Long beam chords are made from rectangular tubes, 300 x 100 mm with 4 mm walls, butted end to end and welded. Before welding, something must hold the two butting outer side walls, 100 mm high, flush from inside, and it stays there afterwards. Taking the joint line and the wall's mid-height as datum, each wall pair has four 5.5 mm holes, 25 mm to either side and 12 mm up and down. Inside, the wall is flat for 42 mm above and below mid-height. The tubes rest on supports, and the finished seam carries the beam's load, so the part sees only clamping and weld heat. Only the outside can be reached once the tubes meet. Yearly need: 96.

Nobody can hold a nut inside the closed tube, so the piece carries its own threads. It is a plate that bridges the joint, with four M5 threads matching the holes in the walls. Screws from outside pull both walls flat against it.

I use 8 mm S235. It gives M5 a thread length of 1.6 diameters, and with the 4 mm wall it makes 12 mm, a standard screw length. The weld's root may touch the plate, so it has to be weldable steel like the tubes.

It is 120 mm long, 60 mm into each tube, so each end is held well past its screws. The height is 70 mm, which stays 7 mm short of the tube's inner corner radii above and below. The outline is laser-cut with 4 mm corners; the holes are then drilled and tapped.

The part in CadQuery (millimetres):

```python
"""Chord splice."""

import cadquery as cq


def grid(us, vs):
    return [(u, v) for u in us for v in vs]


def corners(u, v):
    return grid((u, -u), (v, -v))


SPLICE, SPLICE_X, SPLICE_Z = (120, 70, 4, 8), 25, 12


def plate(size, *patterns):
    """A flat piece: size is (length, width, corner radius, thickness), each pattern (points, hole diameter)."""
    length, width, radius, thickness = size
    part = (
        cq.Workplane("XY")
        .box(length, width, thickness, centered=(True, True, False))
        .edges("|Z")
        .fillet(radius)
    )
    for points, d in patterns:
        part = part.cut(cq.Workplane("XY").pushPoints(points).circle(d / 2).extrude(thickness))
    return part


result = plate(SPLICE, (corners(SPLICE_X, SPLICE_Z), 5))
```
